Design the bracket that holds the rear pivot of a robot's gas-spring balancer on the turret. Datum: centre of the turret's machined pad, u across, v to the rear, heights above the pad, in mm.

- Pad 259 × 112, with six M16 threads at u = -105, -69 and 103, v = ±36, and two 12 mm pins at (-87, 0) and (103, 0).
- Pivot axis along u, at v = 0, 158 up. The pivot pin's 48 mm end lies in the bracket, and a cap 82 across closes it at u = 53.
- The balancer's eye is 70 wide, 128 across, centred at u = -75, and swings about the pin beside the bracket.
- Thrust on the eye: 41 kN, rearward and about 7° down, reversing never, pulsing with each move.
- Outdoors never; dust and splashes.
- 200 a year.

The eye hangs beside its support, so the thrust twists the post as well as bending it. The post's middle is 97 mm from the eye's: 41 kN × 0.097 m = 4.0 kN m. Just under the boss it measures about 62 × 92 mm and sees some 50 MPa of shear, which ductile iron carries well.

Sand casting lets the post widen toward the foot and joins boss, post and foot without welds in a pulsing load path. Only the sole, the boss ends and the bore are milled.

The boss runs from u = -40, close beside the eye, to 53, which gives the pin 93 mm of bore. The foot is 250 × 110 mm and 32 mm thick.

Tipping is 41 kN × 0.158 m = 6.5 kN m and puts about 23 kN on each screw of the front row. The heads are sunk 17 mm, and all six stand clear of the post for the key. Two reamed holes take the pins.

CAD program (CadQuery, mm):

```python
"""Balancer bracket, drawn in the robot's frame: the centre of the turret's pad is at (-213, 305, 372), x runs along u, y along v, and z is up."""

import cadquery as cq

DRAFT = 1.5
STOCK = 2
LEAD = 0.8  # chamfer at the mouth of a bore or the end of a spigot

BALANCER_X, BALANCER_PIVOT = -288, (305, 530)
BRACKET_FOOT, BRACKET_SOLE = (-213, BALANCER_PIVOT[0], 372), (250, 110)
BRACKET_BOLTS = [(u, v) for u in (-105, -69, 103) for v in (-36, 36)]
BOLT_CLEARANCE, BOLT_COUNTERBORE, BOLT_GRIP = 17.5, 26, 15
BRACKET_DOWELS, DOWEL_D = [(-87, 0), (103, 0)], 12
EYE_WIDTH = 70
BOSS_LEFT, BOSS_RIGHT, PIVOT_STEP = BALANCER_X + EYE_WIDTH / 2 + 0.1, -160, 48
SEAT_D = 96
BRACKET_T, POST_LEFT = 32, -222
POST_ROWS = [(-127, 53, -12, -168, -132), (-108, 50, 0, -176, -140), (-56, 46, 0, -177, -144), (-30, 45, 0, -177, -163), (0, 42, 0, -177, -165)]  # from the pivot's level: half depth, flare, right side in front and behind

y, z = BALANCER_PIVOT


def post_section(level, half, flare, front, rear):
    """One rounded section of the post, at its height."""
    left = POST_LEFT + flare
    points = [(left, y - half), (front, y - half), (rear, y + half), (left, y + half), (left, y - half)]
    return cq.Sketch().polygon(points).vertices().fillet(5).moved(cq.Location(cq.Vector(0, 0, z + level)))


# Foot: drafted casting, faced underneath, with its bolt and dowel holes
foot = (
    cq.Workplane("XY", origin=BRACKET_FOOT)
    .workplane(offset=-STOCK)
    .placeSketch(cq.Sketch().rect(*BRACKET_SOLE).vertices().fillet(8))
    .extrude(BRACKET_T + STOCK, taper=DRAFT)
)
sole_cut = (
    cq.Workplane("XY", origin=BRACKET_FOOT)
    .rect(BRACKET_SOLE[0] + 16, BRACKET_SOLE[1] + 16)
    .extrude(-(STOCK + 1))
)
foot = (
    foot.cut(sole_cut)
    .faces(">Z")
    .workplane(origin=BRACKET_FOOT)
    .pushPoints(BRACKET_BOLTS)
    .cboreHole(BOLT_CLEARANCE, BOLT_COUNTERBORE, BRACKET_T - BOLT_GRIP)
    .faces(">Z")
    .workplane(origin=BRACKET_FOOT)
    .pushPoints(BRACKET_DOWELS)
    .hole(DOWEL_D)
)

# Post
post = cq.Workplane("XY").placeSketch(*(post_section(*row) for row in POST_ROWS)).loft(ruled=True)

# Pivot boss
boss = (
    cq.Workplane("XY", origin=(0, y, z))
    .polyline([(BOSS_LEFT - STOCK, 0), (BOSS_LEFT - STOCK, 44), (BOSS_RIGHT + STOCK, 45), (BOSS_RIGHT + STOCK, 0)])
    .close()
    .revolve(360, (0, 0, 0), (1, 0, 0))
    .edges("%CIRCLE")
    .fillet(2)
)

# Faced ends of the boss
left_seat = cq.Workplane("YZ", origin=(BOSS_LEFT, y, z)).circle(SEAT_D / 2).extrude(-(STOCK + 1))
right_seat = cq.Workplane("YZ", origin=(BOSS_RIGHT, y, z)).circle(SEAT_D / 2).extrude(STOCK + 1)

# Pivot bore with a lead-in on the left
r = PIVOT_STEP / 2
bore = (
    cq.Workplane("XY", origin=(0, y, z))
    .polyline([(BOSS_LEFT, 0), (BOSS_LEFT, r + LEAD), (BOSS_LEFT + LEAD, r), (BOSS_RIGHT + 3, r), (BOSS_RIGHT + 3, 0)])
    .close()
    .revolve(360, (0, 0, 0), (1, 0, 0))
)

result = foot.union(post).union(boss).cut(left_seat).cut(right_seat).cut(bore)
```
